Carries the magnetic field and the winding of a 55 W, two-pole, three-phase induction motor on 50 Hz.
- Outside: pressed into an aluminium tube with a 79.0 bore, which takes its heat.
- Inside: a rotor 39.5 across and 40 long turns on the same axis, level with the core. The air gap should be 0.15 to 0.3.
- Winding: 1,080 turns per phase of 0.25 enamelled wire, drawn in from the bore, with film insulation. Keep bare copper under half of the slot's room.
- Four tie screws in 5 mm sleeves run past it lengthwise, 36.5 from the axis, at 90°.
- Torque up to 0.84 Nm at a start.
- 5,000 a year.

An alternating field calls for thin sheet, so the core is 80 stampings of 0.5 mm electrical steel, stacked to 40 mm and welded. It is 79.1 across for a 0.1 mm press in the tube, and its 40 mm bore leaves a 0.25 mm gap.

Three phases and two poles with two slots each make 12 slots. Each holds 540 wires: 540 × 0.049 = 26.5 mm² of copper in 69 mm² of slot, which leaves room for film and enamel.

The slots are pear-shaped, so the teeth between them keep an even 4.4 mm width and the flux meets no neck. The mouth is 2.2 mm wide to let the wire in.

The tie screws pass in 5 mm notches on the outside. These sit behind teeth, where 6.4 mm of iron remains to the nearest slot. Behind a slot it would be 3.7.

The part in CadQuery (millimetres):

```python
"""Stator core."""

from math import cos, radians, sin, tan
import cadquery as cq

TIE_PCD = 73
STACK_L = 40
STATOR_D = 79.1
STATOR_BORE = 40
SLOTS, SLOT_MOUTH, SLOT_TOP, SLOT_AT, SLOT_R, NOTCH_W = 12, 2.2, 21.2, 25.8, 4.5, 5


def polar(r, angle, about=(0, 0)):
    return about[0] + r * cos(radians(angle)), about[1] + r * sin(radians(angle))


def slot(radius, top):
    """A pear-shaped slot along x, with its mouth; the teeth beside it have parallel sides."""
    lean = 180 / SLOTS
    x, y = polar(radius, 90 + lean, (SLOT_AT, 0))
    narrow = y - (x - top) * tan(radians(lean))
    return (
        cq.Workplane("XY")
        .moveTo(0, -SLOT_MOUTH / 2)
        .lineTo(top, -SLOT_MOUTH / 2)
        .lineTo(top, -narrow)
        .lineTo(x, -y)
        .threePointArc((SLOT_AT + radius, 0), (x, y))
        .lineTo(top, narrow)
        .lineTo(top, SLOT_MOUTH / 2)
        .lineTo(0, SLOT_MOUTH / 2)
        .close()
        .extrude(STACK_L)
    )


core = cq.Workplane("XY").circle(STATOR_D / 2).circle(STATOR_BORE / 2).extrude(STACK_L)

winding_slot = slot(SLOT_R, SLOT_TOP)
for i in range(SLOTS):
    core = core.cut(winding_slot.rotate((0, 0, 0), (0, 0, 1), (i + 0.5) * 360 / SLOTS))

notches = (  # the tie screws pass behind teeth
    cq.Workplane("XY")
    .polarArray(STATOR_D / 2, 0, 360, 4)
    .slot2D(STATOR_D - TIE_PCD + NOTCH_W, NOTCH_W)
    .extrude(STACK_L)
)

result = core.cut(notches)
```
